- 300 a year, two in each diffusion pump, one above the other.
- Job: carries cooling water round the upper wall of the pump's steel body.
- Wall: a vertical cylinder, 456.8 outside. The tube is soldered along it.
- Datum: the cylinder's axis and the tube's upper end. Angles run anticlockwise from above, and the water goes that way, downward.
- Both ends lie at 155°, on a radius of 245.5, and point along the tangent. The lower end is 142 below the upper.
- Each end enters a brazed sleeve, 15.2 in bore and 18 outside, by 9. A hand torch must reach all round it.
- Wall heat is about 7 kW/m², and tubes may stand about 50 apart.
- Water at up to 4 bar, with a bore of at least 9.
- Stock tube is 6 m long at most.

Soft copper tube, 15 × 1.5, fits the sleeves and leaves a bore of 12. At 4 bar its wall carries only 0.4 × 6 / 1.5 = 1.6 MPa.

The tube is wound at a radius of 236.05, which leaves 0.15 for solder. It makes 2.86 turns in the drop of 142, a pitch of 50. With its ends it takes about 4.5 m, so it comes from one stock length.

Each end leaves the wall on a tangent, then bends 25° at a radius of 36 into a short straight. The sleeve there stands 8 clear of the steel, so the flame gets behind it and the wall draws little heat from the joint.

Both ends have the same place in plan and the same direction. The lower end of one coil therefore meets the upper end of the next, and one shape serves both positions.

CAD program (build123d, mm):

```python
"""Upper coil."""

from itertools import pairwise, repeat
from math import ceil, cos, degrees, radians, sin, sqrt
from build123d import *

def polar(radius, angle, z=0):
    return Vector(radius * cos(radians(angle)), radius * sin(radians(angle)), z)


INLET = dict(d=596.9, bore=457.2, t=25.4, circle=539.8, holes=16, hole=28.7, groove=474.7, width=9.4, depth=4.6)
SHELL_R = INLET["bore"] / 2 - 0.2
MAIN = MAIN_D, MAIN_T, MAIN_R = 15, 1.5, 36
SOLDER_GAP = 0.15
COIL_R = SHELL_R + MAIN_D / 2 + SOLDER_GAP
JOINT_ANGLE = 155
JOINT_SPAN = 25
JOINT_LEG = 32
UPPER_DROP = 142
JOINT_R = (COIL_R - JOINT_LEG * sin(radians(JOINT_SPAN))) / cos(radians(JOINT_SPAN))
LEAVES, LANDS = JOINT_ANGLE - JOINT_SPAN, JOINT_ANGLE + JOINT_SPAN
UPPER_LAY = [(0, LANDS, 0), (3, LEAVES, -UPPER_DROP)]


def wraps_of(lay, radii):
    """Stretches of one radius and pitch, each as [radius, from degrees, from place, to degrees, to place, centre]."""
    return [[r, 360 * n + a, z0, 360 * m + b, z1, Vector()] for r, ((n, a, z0), (m, b, z1)) in zip(radii, pairwise(lay))]


def before(wrap, length):
    return wrap[5] + polar(*wrap[:3]) - polar(length, wrap[1] + 90)


def beyond(wrap, length):
    return wrap[5] + polar(wrap[0], *wrap[3:5]) + polar(length, wrap[3] + 90)


def shell_coil(lay, lead=None, tail=None):
    """Unless they are given, its ends stand off to a joint."""
    first, last = (polar(JOINT_R, JOINT_ANGLE, z) for *_, z in (lay[0], lay[-1]))
    leg = polar(JOINT_LEG, JOINT_ANGLE + 90)
    return MAIN, lead or [first, first + leg], wraps_of(lay, repeat(COIL_R)), tail or [last - leg, last]


UPPER_COIL = shell_coil(UPPER_LAY)


def bent(corners, radius):
    return Wire((FilletPolyline(corners, radius=radius) if len(corners) > 2 else Line(corners)).edges())


def two_arcs(p, s, q, t):
    """Two tangent arcs that leave p along s and reach q along t."""
    chord = q - p
    along = chord.dot(s + t)
    reach = chord.dot(chord) / (along + sqrt(along**2 + 2 * (1 - s.dot(t)) * chord.dot(chord)))
    a, b = p + s * reach, q - t * reach
    return [TangentArc(p, (a + b) / 2, tangent=s), TangentArc((a + b) / 2, q, tangent=b - a)]


def coil_runs(lead, wraps, tail, short=0):
    """The straights and bends before, between and after the wraps, as corners; they stop so much short of each wrap."""
    starts, ends = [before(wrap, short) for wrap in wraps], [beyond(wrap, short) for wrap in wraps]
    knees = [[p, p + polar((q - p).dot(polar(1, b[1])) / sin(radians(b[1] - a[3])), a[3] + 90), q] if b[1] > a[3] else []
             for (a, b), p, q in zip(pairwise(wraps), ends, starts[1:])]
    return [lead and [*lead, starts[0]], *knees, tail and [ends[-1], *tail]]


def wrap_path(radius, a0, z0, a1, z1, centre, late, early):
    """A helix in arcs, begun so much late and ended so much early."""
    slope, steps = (z1 - z0) / (a1 - a0), ceil(max((a1 - a0) / 120, abs(z1 - z0) / 16))
    first, last = a0 + degrees(late / radius), a1 - degrees(early / radius)
    angles = [first + (last - first) * i / steps for i in range(steps + 1)]
    stations = [(centre + polar(radius, a, z0 + slope * (a - a0)), polar(radians(radius), a + 90, slope).normalized()) for a in angles]
    return Wire([arc for a, b in pairwise(stations) for arc in two_arcs(*a, *b)])


def coil_path(radius, lead, wraps, tail, ease=1.5):
    """The centre line of a coil, eased where its pitch changes."""
    runs = coil_runs(lead, wraps, tail, ease)
    parts = [bent(runs[0], radius)] if lead else []
    for wrap, run in zip(wraps, runs[1:]):
        parts.append(wrap_path(*wrap, ease if parts else 0, ease if tail or wrap != wraps[-1] else 0))
        parts += [bent(run, radius)] if run else []
    eases = [arc for a, b in pairwise(parts) for arc in two_arcs(a @ 1, a % 1, b @ 0, b % 0)]
    return Wire([edge for part in parts for edge in part.edges()] + eases)


def water_tube(path, d, wall):
    with BuildPart() as tube:
        with BuildSketch(Plane(path @ 0, z_dir=path % 0)):
            Circle(d / 2)
            Circle(d / 2 - wall, mode=Mode.SUBTRACT)
        sweep(path=path)
    return tube.part


def coil(tube, lead, wraps, tail):
    d, wall, radius = tube
    return water_tube(coil_path(radius, lead, wraps, tail), d, wall)


result = coil(*UPPER_COIL)
```
